A toy's side frame has screws in round recesses. This part hides one screw from a child of three and must not be pried out by fingers, yet a repairer with a thin blade should get it out.

Measured from the recess floor:
- Recess: 10 mm across inside a 0.5 chamfer at its mouth, 9.9 at the floor, 4.5 deep.
- Screw head in the centre: 4.9 across, 2.2 high.
- The floor has two opposite windows, 3.2 wide, from 2.5 to 4.5 mm off centre. Beyond them the floor's underside is a free ledge, 1.8 below the datum and open out to 5.4 mm off centre.
- Under the floor a fixed boss, 5.6 across, stands on the axis; the next wall is 4.7 below the datum.

Needed: 200,000 a year. Indoor use, with drops.

Fingers can't pry what they can't reach, so the face lies 3.6 mm above the floor, 0.9 mm below the recess's mouth. The cap is 1.2 mm thick, which leaves about 0.2 mm over the screw head, and a broken skirt rests on the floor.

Two legs, 1 mm thick, pass through the windows and hook under the ledges by about 0.4 mm. They flex over 4.4 mm, so snapping in strains them 1.5 × 1 × 0.4 / 4.4² = 3.1 %, which ABS stands once or twice. There is 0.56 mm between leg and boss for that movement, but the leg's end, 1.5 mm below the hook, swings in by 0.4 × (1 + 1.5 × 1.5 / 4.4) = 0.6 mm, so a square end would rub on the boss by about 0.04 mm. The inner corner of each leg's end therefore has a bevel, 0.3 mm deep at the end and 1.5 mm long, which leaves 0.56 + 0.3 - 0.6 = 0.26 mm there.

A notch in the cap's edge over each leg lets a blade in to push it free.

It is injection moulded, parted at its face. Tongues of the cavity reach down through the notches and form the tops of the barbs, so no slide is needed.

CAD program (FreeCAD, mm):

```python
"""Frame plug."""

import FreeCAD as App
import Part
from FreeCAD import Vector
from math import radians, tan

RIB = 1.2
FINE_DRAFT = 0.6
SLIP = 0.2
SEAT = 1.6
FRAME_Y = 28.4
PLUG_D = 10
FRAME_BOSS_Y, PLUG_Y, RING_POCKET = 31.5, 36.7, 2.9
CATCH_X, CATCH_W, CATCH_T, CATCH_BARB = 4.5, 2.4, 1, 0.4  # the plugs' snap legs


def lean(length, angle=FINE_DRAFT):
    return length * tan(radians(angle))


def outline(points):
    """A face from its corners."""
    return Part.Face(Part.makePolygon([*points, points[0]]))


def pad(half, z0, z1):
    """A bar along x, 2 * half wide at z0, with draft towards z1."""
    top = half - lean(abs(z1 - z0))
    section = [(-half, z0), (half, z0), (top, z1), (-top, z1)]
    return outline([Vector(-PLUG_D, y, z) for y, z in section]).extrude(Vector(2 * PLUG_D, 0, 0))


def turned(profile):
    """A solid of revolution about z, from corners (r, height)."""
    return outline([Vector(r, 0, h) for r, h in profile]).revolve(Vector(0, 0, 0), Vector(0, 0, 1), 360)


PLUG_H = PLUG_Y - FRAME_BOSS_Y - SEAT
CATCH_Z = FRAME_Y + RING_POCKET - FRAME_BOSS_Y - SEAT - SLIP
CATCH_ROOT_X = CATCH_X - SLIP


def make_plug():
    """Snaps into a ring of the frame over its screw. A blade in the notch over a leg frees it."""
    r, face, tip = PLUG_D / 2 - SLIP, CATCH_ROOT_X + 0.06, CATCH_X + CATCH_BARB
    under, back, end = PLUG_H - RIB, face - CATCH_T, CATCH_Z - 1.5
    plug = turned([(r - 1.3, 0), (r - 0.3, 0), (r, 0.3), (r + lean(PLUG_H), PLUG_H), (0, PLUG_H), (0, under), (r - 1.4, under)])
    plug = plug.cut(pad(CATCH_W / 2 + 1.2, 0, under))
    for s in (-1, 1):
        notch = Part.makeBox(PLUG_D - CATCH_ROOT_X, CATCH_W + 0.2, RIB,
                             Vector(CATCH_ROOT_X if s > 0 else -PLUG_D, -CATCH_W / 2 - 0.1, under))
        leg = [(back - 0.1, under + 0.2), (CATCH_ROOT_X, under + 0.2), (CATCH_ROOT_X, under), (face, CATCH_Z), (tip, CATCH_Z),
               (tip, CATCH_Z - 0.4), (face, end), (back + 0.3, end), (back, CATCH_Z)]  # bevelled inside, to clear the boss
        leg = outline([Vector(s * x, -CATCH_W, z) for x, z in leg]).extrude(Vector(0, 2 * CATCH_W, 0))
        leg = leg.common(pad(CATCH_W / 2 + 0.05, PLUG_H, end))
        plug = plug.cut(notch).fuse(leg).removeSplitter()
    return plug


result = make_plug()
Part.show(result)
```
